Needed: a cover for the top of a vacuum nozzle's neck link. All sizes are from the wheel axis.

The link is 77 mm wide with 3.2 mm cheeks, and ends 20 mm above the axis. Its eyes, 16.3 mm wide, are open at the top and hold 16 mm stubs that mustn't lift out. Each cheek has a pocket and a window 16.4 × 3.4 mm, centred 20 mm ahead and 8.4 mm up. A hose, 42 mm across, passes 7.5 mm above the axis and bows upward as the neck bends.

The neck's barrel tilts up 60° and must stop on this cover. Its lip then arrives 22 mm ahead and 28 mm up, on both sides of the hose, with 5 Nm behind it. The head's hood begins 45 mm ahead, and the link swings 10° up toward it, about a pivot 60.5 mm ahead and 15.5 mm below the axis. Assembly is by hand, without tools, 300,000 times a year.

The cover does three jobs: it keeps the stubs in their eyes, clears the hose and stops the tilt. One ABS moulding does them all.

A tongue on each side, 2.6 mm thick, fills the open slot of the link's eye and ends in a curve round the stub. Clips 16 mm wide and 1.3 mm thick go into the pockets, and 0.6 mm barbs catch in the windows. Over about 10 mm of length they bend by 1.5 × 1.3 × 0.6 / 10² = 1.2%, which ABS stands.

The floor is 2 mm thick, and its rear edge is cut to the angle of the barrel's lip at 60°. They meet face on face, so the lip pushes along the floor and doesn't wedge under it. At 5 Nm small corners still come near yield, which needs a test.

A flared vault gives the bowed hose room. The front is cut back at 10° to clear the hood.

The model, in FreeCAD:

```python
"""Link cover. The origin is on the wheel axis, with y toward the rear and z downward, so heights above the axis are negative. Only DUCT_Z and AXLE_Z are measured from the nozzle's sole."""

import FreeCAD as App
import Part
from FreeCAD import Vector
from math import cos, radians, sin, tan

WALL = 2
PLAY = 0.15
DRAFT, FINE = 1, 0.6  # FINE: draft of the tongues and clips
DEEP = -72
DUCT_Z = -34
AXLE_Z = -26.5
AXLE_D = 16
DIP = 10
TILT = 60
LINK_X = 38.5
EYE_R = 24
SEAM, BACK, COVER_FRONT, COVER_IN = -20, -29, -38, 35.8  # the cover's floor lies level with the barrel's lip at full tilt
VAULT_D = 52
VAULT_FLARE = 12
CLIP_Y, CLIP_W, CLIP_TOP, BARB = -20, 16, -7, 0.6
EAR_R = 13
LIP = (15, -36)
BORE_Z = DUCT_Z - AXLE_Z
EYE_END = ((EYE_R**2 - SEAM**2) ** 0.5, SEAM)
SIDES = (-1, 1)


def slope(degrees):
    return tan(radians(degrees))


def turned(points, degrees, about=(0, 0)):
    """Points of a side view, turned about the cross axis and set off from about."""
    c, s = cos(radians(degrees)), sin(radians(degrees))
    return [(about[0] + u * c - v * s, about[1] + u * s + v * c) for u, v in points]


def outline_wire(corners):
    return Part.makePolygon(corners + corners[:1])


def pad(spot, size, z0, z1, draft=FINE):
    """A block that narrows by draft from z0 to z1. size, at z0: length and width."""
    less = abs(z1 - z0) * slope(draft)
    wires = []
    for z, inset in ((z0, 0), (z1, less)):
        x, y = size[0] / 2 - inset, size[1] / 2 - inset
        corners = [(-x, -y), (x, -y), (x, y), (-x, y)]
        wires.append(outline_wire([Vector(spot[0] + u, spot[1] + v, z) for u, v in corners]))
    return Part.makeLoft(wires, True, True)


def across(points, half):
    """A side view (y, z), extruded to both sides of the middle."""
    wire = outline_wire([Vector(-half, y, z) for y, z in points])
    return Part.Face(wire).extrude(Vector(2 * half, 0, 0))


def vault(grow=0):
    front = COVER_FRONT - 2
    length = CLIP_Y - front
    radius = VAULT_D / 2 + grow
    return Part.makeCone(
        radius,
        radius + length * slope(VAULT_FLARE),
        length,
        Vector(0, front, BORE_Z),
        Vector(0, 1, 0),
    )


def cover_room():  # the barrel's lip stops on its rear edge, each side of the vault
    root, lip = turned([(0, -EAR_R), LIP], -TILT)
    front = COVER_FRONT - 5
    return (
        across([(front, SEAM), (front, BACK + WALL), (EYE_R, BACK + WALL), (EYE_R, SEAM)], LINK_X)
        .fuse(across([root, lip, (lip[0], DEEP), (EYE_R, DEEP), (EYE_R, root[1])], LINK_X))
        .common(pad((0, 0), (2 * COVER_IN, 100), SEAM, DEEP, DRAFT))
    )


outline = [(COVER_FRONT, SEAM), (COVER_FRONT, BACK), (-8, BACK), (EYE_END[0], SEAM - 1), EYE_END]
hood = across(outline, LINK_X)
bend = min(hood.Edges, key=lambda edge: edge.CenterOfMass.distanceToPoint(Vector(0, -8, BACK)))
hood = hood.makeFillet(30, [bend])

cover = (
    vault(WALL)
    .fuse(hood)
    .common(pad((0, 0), (2 * LINK_X, 100), SEAM, DEEP, DRAFT))
    .cut(across(turned([(0, 1), (0, -30), (-20, -30), (-20, 4)], DIP, (COVER_FRONT, SEAM)), LINK_X))  # clears the head's hood
    .cut(cover_room())
    .cut(vault())
)

for side in SIDES:  # tongues close the link's eyes, and clips hold them there
    tongue = pad((side * (COVER_IN + 1.3), 0), (2.6, AXLE_D + 2 * PLAY), SEAM, -4.5)
    clip = pad((side * (COVER_IN + 0.65), CLIP_Y), (1.3, CLIP_W), SEAM, CLIP_TOP)
    barb = [(0.6, -3), (1.4 + BARB, -3), (1.4 + BARB, -2.4), (1.15, 0), (0.6, 0)]
    hook_y = CLIP_Y + CLIP_W / 2 - 0.2
    hook_wire = outline_wire([Vector(side * (COVER_IN + u), hook_y, CLIP_TOP + v) for u, v in barb])
    hook = Part.Face(hook_wire).extrude(Vector(0, -(CLIP_W - 0.4), 0))
    cover = cover.fuse(tongue).fuse(clip).fuse(hook)

axle = Part.makeCylinder(AXLE_D / 2 + PLAY, 2 * LINK_X, Vector(-LINK_X, 0, 0), Vector(1, 0, 0))

result = cover.cut(axle).removeSplitter()
Part.show(result)
```
